The trigger wire of a fuse striker has two legs, and both need an anchorage on the back of a brass housing. The back is flat to 17 mm diameter, with an 8 mm hole on the axis. The part is soldered there and covered by a dab of sealant 16 mm across at its foot.

The legs come through the hole 2.125 mm either side of the axis, each pulling forwards, into the housing, with 41 N. They are 0.25 mm wires with 0.4 mm heads, and the part is threaded over both.

One leg ends in a brass sleeve, 1.9 mm across, that bears on the part and is soldered to it. The other is insulated by a ceramic bush with a 5.5 mm flange and a 3 mm spigot, which goes through the part. The current runs through both legs in series, and passes between wire and part only at the brass sleeve. 20,000 a year.

A flat disc is enough, blanked and pierced in one stroke from cartridge brass, which takes solder. At 12 mm across it overlaps the 8 mm hole by 2 mm all round and stays under the sealant.

Each hole suits its leg. The sleeve's side has 0.8 mm, which passes the 0.4 mm head but leaves the sleeve a ring of 2.4 mm² to stand on: 41 / 2.4 = 17 MPa. The bush's side has 3.2 mm for the 3 mm spigot. Between the holes 2.25 mm of metal remains.

The thickness is 0.8 mm. Taken as a beam over the 8 mm hole, the plate sees 41 × 1.875 = 77 N·mm at the larger hole, where it is still 8 mm wide. That gives 77 × 6 / (8 × 0.8²) = 90 MPa, which is modest for this brass.

The pull presses the plate on to the housing, so the solder only has to conduct.

The model, in build123d:

```python
"""Anchor plate. Is threaded on both legs in the open, once they stand out of the housing's wide hole."""

from build123d import *

CROSS_D = 4
HOLD_D = 0.25
PLATE_D, PLATE_T, PLATE_HOLE_D, WIRE_HOLE_D = 12, 0.8, 3.2, 0.8
LEG_X = (CROSS_D + HOLD_D) / 2
ON_FLOOR = (Align.CENTER, Align.CENTER, Align.MIN)

with BuildPart() as plate:
    Cylinder(PLATE_D / 2, PLATE_T, align=ON_FLOOR)
    with Locations((LEG_X, 0)):
        Hole(PLATE_HOLE_D / 2)
    with Locations((-LEG_X, 0)):
        Hole(WIRE_HOLE_D / 2)

result = plate.part
```
